Behind a robot's elbow, a belt drives the forearm's roll, and this part houses the belt and carries its motor. Datum is the roll axis at the elbow's round rear face, 168 mm across, which has a recess 134 mm wide and 5 mm deep and five M5 threads at radius 75 mm, at 50, 130, 180, 230 and 310° from the motor's side. A shaft bearing, 58 mm outside, lies 1 to 8 mm behind that face and must set the centre. Its pulley is 65.4 mm across and ends at 38 mm. The motor, 60 mm square, points forward with its axis 129.6 mm aside. It hangs from a plate 96 x 62 mm at 8 mm, with M5 screws at ±38 and ±15 mm from its axis, and shifts ±1.5 mm to tension the belt. Belt pull reaches 250 N; a flat sheet closes the back; 150 a year.

A bearing bore, a spigot and two mounting faces must agree, so the case is milled from a 6061 billet in two set-ups, then painted.

The bearing sets the centre. The spigot is therefore only 133.8 mm in its 134 mm recess, and the 58 mm bore slides over the bearing's outer ring. An 8 mm floor takes the plate's M5 threads. Its 65 x 63 mm window leaves 2.5 mm on each side of the motor along the belt, more than the 1.5 mm of travel.

The pocket is 72 mm wide, 3.3 mm clear of the pulley on each side, and the 40 mm depth leaves 2 mm behind its hub. The long walls are 14 mm thick, so that the cover's M4 threads sit in their middle. The five fixing screws stand on a rim outside the box and can be reached with the cover on.

The part in build123d (millimetres):

```python
"""Belt case."""

import functools
import math
from collections import namedtuple
from build123d import *

CUT = Mode.SUBTRACT
J4_OFFSET = 225             # elbow to the forearm's axis
LEAD = 0.5                  # lead-in chamfer
PITCH = {3: 0.5, 4: 0.7, 5: 0.8, 6: 1, 8: 1.25, 10: 1.5, 12: 1.75, 16: 2}
TAP_DRILL = {3: 2.5, 4: 3.3, 5: 4.2, 6: 5, 8: 6.8, 10: 8.5, 12: 10.2, 16: 14}
CLEARANCE = {3: 3.4, 4: 4.5, 4.2: 4.8, 5: 5.5, 6: 6.6, 8: 9, 10: 11, 12: 13.5, 16: 17.5}
COUNTERBORE = {3: 6.5, 4: 8.2, 5: 10.5, 6: 11.5, 8: 15, 10: 18, 16: 30}
CAP_HEAD = {3: (5.5, 2.5), 4: (7, 3), 5: (8.5, 4), 6: (10, 5), 8: (13, 6), 10: (16, 8), 12: (18, 10), 16: (24, 14)}  # ISO 4762: head, key
BUTTON_HEAD = {3: (5.7, 1.65, 2), 4: (7.6, 2.2, 2.5), 4.2: (8, 3.1, 2.5), 5: (9.5, 2.75, 3), 6: (10.5, 3.3, 4),
               8: (14, 4.4, 5)}  # ISO 7380 and pan heads: head, height, key
WASHER = {8: (16, 8.4, 1.6), 10: (20, 10.5, 2)}  # ISO 7089: outside, bore, thickness
TAPPING_PILOT = 3.3         # for ST4.2 screws in sheet
COVER_SHEET = 2.66
J4_CENTRES = 129.6
Bearing = namedtuple("Bearing", "bore outside width")
SLEEVE_BEARING = Bearing(45, 58, 7)
BARREL_R = 85
BARREL_BACK = -102
BARREL_BORE = 65
CASE_DEPTH, CASE_FLOOR, CASE_HALF, CASE_ENDS, CASE_SPIGOT = 40, 8, 50, (-52, 186), 4
CASE_POCKET = (-40, 180, 36)
CASE_FLOAT = 0.2            # the spigot's play: the case centres itself on the sleeve's bearing
MOTOR_PLATE = (96, 62, 6.35)
PLATE_SLOTS = (38, 15)
MOTOR_WINDOW = (65, 63)


def facing(origin, normal):
    """The plane at origin whose z is that main axis. Its (u, v) are (y, z), (x, z) or (x, y); v turns round with the normal."""
    x_dir = (0, 1, 0) if normal[0] else (1, 0, 0)
    return Plane(origin=origin, x_dir=x_dir, z_dir=normal)


PY = (0, 1, 0)


def polar(r, angle):
    return r * math.cos(math.radians(angle)), r * math.sin(math.radians(angle))


def four(u, v, at=(0, 0)):
    return [(at[0] + a * u, at[1] + b * v) for a, b in ((1, 1), (-1, 1), (-1, -1), (1, -1))]


def wrap(circles, grow=0.0):
    """The face inside a band that runs anticlockwise round circles (u, v, r); r < 0 is a hollow corner."""
    circles = [(Vector(u, v), r + grow) for u, v, r in circles]
    runs = []
    for (a, ra), (b, rb) in zip(circles, circles[1:] + circles[:1]):
        way = math.atan2((b - a).Y, (b - a).X) - math.acos(max(-1, min(1, (ra - rb) / (b - a).length)))
        out = Vector(math.cos(way), math.sin(way))
        runs.append((a + out * ra, b + out * rb, way))
    edges = []
    for (centre, r), (_, start, before), (end, far, after) in zip(circles, runs[-1:] + runs, runs):
        if (end - start).length > 1e-6:
            half = before + ((after - before) % math.tau / 2 if r > 0 else -((before - after) % math.tau) / 2)
            edges.append(Edge.make_three_point_arc(start, centre + Vector(math.cos(half), math.sin(half)) * r, end))
        if (far - end).length > 1e-6:
            edges.append(Edge.make_line(end, far))
    return Face(Wire(edges))


def corners(points):
    """The circles that round a polygon's corners (u, v) or (u, v, r)."""
    if sum(a[0] * b[1] - a[1] * b[0] for a, b in zip(points, points[1:] + points[:1])) < 0:
        points = points[::-1]
    circles = []
    for a, p, b in zip(points[-1:] + points, points, points[1:] + points[:1]):
        here, r = Vector(*p[:2]), p[2] if len(p) > 2 else 0
        back, on = (Vector(*a[:2]) - here).normalized(), (Vector(*b[:2]) - here).normalized()
        centre = here + (back + on) * (r / abs(back.cross(on).Z)) if r else here
        circles.append((centre.X, centre.Y, r if on.cross(back).Z > 0 else -r))
    return circles


def outline(points, grow=0.0):
    return wrap(corners(points), grow)


def oblong(u0, u1, v0, v1, r=0):
    return [(u0, v0, r), (u1, v0, r), (u1, v1, r), (u0, v1, r)]


def centred(wide, high, r=0, at=(0, 0)):
    return oblong(at[0] - wide / 2, at[0] + wide / 2, at[1] - high / 2, at[1] + high / 2, r)


def disc(d, at=(0, 0)):
    return Face(Wire.make_circle(d / 2, Plane(origin=(*at, 0))))


def hexagon(flats):
    return outline([polar(flats / math.sqrt(3), 60 * k) for k in range(6)])


def prism(sketch, low, high, plane=Plane.XY, mode=Mode.ADD):
    """Extrudes a face, a list of faces or a polygon between two heights over the plane."""
    faces = [sketch] if isinstance(sketch, Face) else sketch if isinstance(sketch[0], Face) else [outline(sketch)]
    extrude([plane.offset(low) * face for face in faces], amount=high - low, dir=plane.z_dir, mode=mode)


def spun(profile, plane=Plane.XY):
    return plane * Solid.revolve(Plane.XZ * outline(profile), 360, Axis.Z)


def turned(profile, plane=Plane.XY, mode=Mode.ADD):
    """Revolves a profile (r, z) about the plane's z."""
    add(spun(profile, plane), mode=mode)


def stepped(steps, bore=0):
    """The profile of a stack of rounds (d, from, to)."""
    return [(bore / 2, steps[0][1]), *((d / 2, z) for d, *ends in steps for z in ends), (bore / 2, steps[-1][2])]


def seat(plane, *steps, lead=LEAD):
    """Bores (d, depth), one inside the other, down from the plane, with a lead-in at the mouth."""
    profile, top = [(0, 1), (steps[0][0] / 2 + lead, 1), (steps[0][0] / 2 + lead, 0)], -lead
    for d, depth in steps:
        profile += [(d / 2, top), (d / 2, -depth)]
        top = -depth
    turned([p for p, q in zip(profile, [None] + profile) if p != q] + [(0, top)], plane, CUT)


def on(plane, spot):
    return Plane(origin=plane.from_local_coords((*spot, 0)), x_dir=plane.x_dir, z_dir=plane.z_dir)


def drilled(plane, spots, d, depth, above=0, point=False):
    """Holes down from the plane; a blind one ends in the drill's point."""
    profile = [(0, above), (d / 2, above), (d / 2, -depth), (0, -depth - 0.3 * d * point)]
    add([spun(profile, on(plane, spot)) for spot in spots], mode=CUT)


def tapped(plane, spots, d, depth, above=0):
    """Blind threads at the major diameter, over their tap-drill holes."""
    core, floor = TAP_DRILL[d] / 2, depth + 2.5 * PITCH[d]
    profile = [(0, above), (d / 2, above), (d / 2, -depth), (core, -depth), (core, -floor), (0, -floor - 0.6 * core)]
    add([spun(profile, on(plane, spot)) for spot in spots], mode=CUT)


class Screws:
    """Equal screws whose heads, or washers, bear on the plane; they clamp grip, and their thread starts there."""

    def __init__(self, d, length, plane, spots, grip, standard="ISO4762", washers=False):
        self.d, self.length, self.plane, self.spots, self.grip, self.standard = d, length, plane, spots, grip, standard
        self.lift, self.seat_d = (WASHER[d][2], WASHER[d][0] + 1) if washers else (0, COUNTERBORE.get(d))
        self.depth = math.ceil(length - grip + 2 * PITCH.get(d, 0))
        self.bought = f"TAPPING {d}x{length}" if standard == "TAPPING" else f"{standard} M{d}x{length}"

    def clear(self, sunk=0):
        drilled(self.plane, self.spots, CLEARANCE[self.d], self.grip)
        if sunk:
            drilled(self.plane, self.spots, self.seat_d, 0, above=sunk)

    def tap(self, through=0):
        start = self.plane.offset(-self.grip)
        if through:
            drilled(start, self.spots, TAPPING_PILOT if self.standard == "TAPPING" else self.d, through)
        else:
            tapped(start, self.spots, self.d, self.depth)

    def copies(self, frame):
        return [frame * on(self.plane.offset(self.lift), spot).location * make_screw(self.standard, self.d, self.length) for spot in self.spots]

    def washers(self, frame):
        return [frame * on(self.plane, spot).location * make_tube(*WASHER[self.d]) for spot in self.spots]


ROLL = facing((0, 0, J4_OFFSET), PY)                      # elbow: on the J4 axis, z backward
CASE = ROLL.offset(BARREL_BACK)                           # elbow: under the belt case


def back(plane, height=0):
    """The plane that looks the other way, at that height over this one."""
    return Plane(origin=plane.offset(height).origin, x_dir=plane.x_dir, z_dir=-plane.z_dir)


CASE_SCREWS = Screws(5, 20, CASE.offset(CASE_FLOOR), [polar(75, a) for a in (50, 130, 180, 230, 310)], CASE_FLOOR)


@functools.cache
def make_screw(standard, d, length):
    with BuildPart() as screw:
        shank = [(0, -length), (d / 2 - 0.12 * d, -length), (d / 2, 0.12 * d - length), (d / 2, 0)]
        if standard == "ISO4762":
            (head, key), high = CAP_HEAD[d], d
            turned(shank + [(head / 2, 0), (head / 2, 0.9 * d), (head / 2 - 0.1 * d, d), (0, d)])
        else:
            head, high, key = BUTTON_HEAD[d]
            turned(shank + [(head / 2, 0), (head / 2, 0.4 * high), (0.3 * head, high), (0, high)])
        prism(hexagon(key), 0.45 * high, high, mode=CUT)
    return screw.part


@functools.cache
def make_tube(outside, bore, length):
    with BuildPart() as tube:
        turned(stepped([(outside, 0, length)], bore))
    return tube.part


CASE_BOX = oblong(*CASE_ENDS, -CASE_HALF, CASE_HALF, 12)
CASE_ROOM = oblong(*CASE_POCKET[:2], -CASE_POCKET[2], CASE_POCKET[2], 9)
CASE_FOOT = wrap([(0, 0, BARREL_R - 1), (math.sqrt((BARREL_R + 9) ** 2 - (CASE_HALF + 10) ** 2), -CASE_HALF - 10, -10), (CASE_ENDS[1] - 12, 12 - CASE_HALF, 12),
                  (CASE_ENDS[1] - 12, CASE_HALF - 12, 12),
                  (math.sqrt((BARREL_R + 9) ** 2 - (CASE_HALF + 10) ** 2), CASE_HALF + 10, -10)])
CASE_COVER_SCREWS = Screws(4, 10, Plane.XY.offset(CASE_DEPTH + COVER_SHEET), [(u, v * (CASE_HALF - 7)) for u in (-38, 67, 172) for v in (1, -1)], COVER_SHEET, "ISO7380")
J4_PLATE_SCREWS = Screws(5, 14, Plane.XY.offset(CASE_FLOOR + MOTOR_PLATE[2]), four(*PLATE_SLOTS, (J4_CENTRES, 0)), MOTOR_PLATE[2], "ISO7380")

with BuildPart() as case:
    prism(CASE_FOOT, 0, CASE_FLOOR)
    prism(CASE_BOX, CASE_FLOOR, CASE_DEPTH)
    prism(disc(2 * BARREL_BORE + 4 - CASE_FLOAT), -CASE_SPIGOT, 0)
    prism(CASE_ROOM, CASE_FLOOR, CASE_DEPTH, mode=CUT)
    prism(centred(*MOTOR_WINDOW, 5, (J4_CENTRES, 0)), 0, CASE_FLOOR, mode=CUT)
    seat(back(Plane.XY, -CASE_SPIGOT), (SLEEVE_BEARING.outside, CASE_FLOOR + CASE_SPIGOT))  # slides over the bearing's floating outer ring
    drilled(Plane.XY.offset(CASE_FLOOR), CASE_SCREWS.spots, CLEARANCE[5], CASE_FLOOR)
    J4_PLATE_SCREWS.tap(through=CASE_FLOOR)
    CASE_COVER_SCREWS.tap()

result = case.part
```
